Above a biosafety cabinet's window opening, air that creeps up behind the glass must be drawn off along the full 1,232 mm between the side walls. The part closes a suction duct behind a front frame and under a filter shelf: taking the frame's rear face and lower edge as datum, the shelf's underside is 71.5 mm up, a rubber strip that narrows the gap to the glass is stuck below and ends 15.5 mm back, and two suction ducts with 27 x 22 mm bores start 32.5 mm back, centred 59 mm up and 601 mm each side of the middle. It meets contaminated air, ethanol and decontamination gas, its joints must be gas-tight, and 400 are wanted a year.

Frame and shelf already form two sides of the duct, so this part supplies the other two as a single angle. It is 1.5 mm 304, laser cut, bent once, welded in gas-tight and passivated. The foot is 32.5 mm deep and the upright 71.5 mm high.

Twelve slots of 60 x 3 mm in the foot draw in the air. They lie 18 to 21 mm behind the frame, just clear of the rubber strip, and draw off the air before it reaches the gap at the glass. What has passed the strip is out of their reach.

The slots' pitch is 102 mm, so that they serve the full width. At 96 mm the outermost would end 558 mm from the middle, which would leave 58 mm at each side wall without any. At 102 mm they end 25 mm from the walls, with 42 mm between slots.

Suction comes only from the two ends, so the middle could be starved. The duct's inside is 31 x 70 = 2,170 mm². Half the slots, which feed one end, total about 1,070 mm². Air therefore moves along the duct at half its speed in the slots or less, so little suction is lost on the way to the middle.

The upright has a 25 x 19 mm opening at each end. This is smaller than the suction duct's bore, so a slight error in placing the duct does not cover it.

The part in FreeCAD (millimetres):

```python
"""Sash channel. The frame's rear face is at y = 12.5 and its lower edge at z = 815; x = 0 is the middle."""

import math
import FreeCAD as App
import Part
from FreeCAD import Vector

SIDES = (-1, 1)
INSIDE = 1232
T = 1.5
WALL = INSIDE / 2
HEADER_S, SHELF_S, CHANNEL_N, DUCT = 815, 888, 45, (30, 25)
FRAME_N = 11


def around(middle, size):
    return middle - size / 2, middle + size / 2


DUCT_S = SHELF_S - T - DUCT[1]
DUCT_MID, DUCT_BORE = DUCT_S + DUCT[1] / 2, (DUCT[0] - 5, DUCT[1] - 6)
DUCT_X = WALL - DUCT[0] / 2


def window(u, v, radius=3):
    """A rounded rectangle between two limits each way, through the upright sheet."""
    box = Part.makeBox(u[1] - u[0], T, v[1] - v[0], Vector(u[0], CHANNEL_N - T, v[0]))
    corners = [e for e in box.Edges if e.BoundBox.YLength > T / 2]
    return box.makeFillet(radius, corners)


def slot(x, y, length, width):
    """A round-ended slot along x, through the flat sheet."""
    r = width / 2
    a = length / 2 - r
    outline = Part.Wire([
        Part.LineSegment(Vector(-a, -r, 0), Vector(a, -r, 0)).toShape(),
        Part.Arc(Vector(a, -r, 0), Vector(a + r, 0, 0), Vector(a, r, 0)).toShape(),
        Part.LineSegment(Vector(a, r, 0), Vector(-a, r, 0)).toShape(),
        Part.Arc(Vector(-a, r, 0), Vector(-a - r, 0, 0), Vector(-a, -r, 0)).toShape(),
    ])
    return Part.Face(outline).extrude(Vector(0, 0, T)).translated(Vector(x, y, HEADER_S))


def folded(south, north, bottom, top, t, half):
    """A sheet bent up at its north edge, reaching half to each side; the inside radius is t."""
    outer = 2 * t
    y, z = north - outer, bottom + outer  # centre of the bend

    def point(py, pz):
        return Vector(-half, py, pz)

    def bend(r):
        d = r * math.sqrt(0.5)
        return Part.Arc(point(y, z - r), point(y + d, z - d), point(y + r, z)).toShape()

    def line(a, b):
        return Part.LineSegment(a, b).toShape()

    section = Part.Wire([
        line(point(south, bottom), point(y, bottom)),
        bend(outer),
        line(point(north, z), point(north, top)),
        line(point(north, top), point(north - t, top)),
        line(point(north - t, top), point(north - t, z)),
        bend(t),
        line(point(y, bottom + t), point(south, bottom + t)),
        line(point(south, bottom + t), point(south, bottom)),
    ])
    return Part.Face(section).extrude(Vector(2 * half, 0, 0))


channel = folded(FRAME_N + T, CHANNEL_N, HEADER_S, SHELF_S - T, T, WALL)
cuts = [window(around(side * DUCT_X, DUCT_BORE[0]), around(DUCT_MID, DUCT_BORE[1]), 2) for side in SIDES]
# suction along the top of the sash, to 25 from each side wall
cuts += [slot((i - 5.5) * 102, CHANNEL_N - 13, 60, 3) for i in range(12)]

result = channel.cut(cuts)
Part.show(result)
```
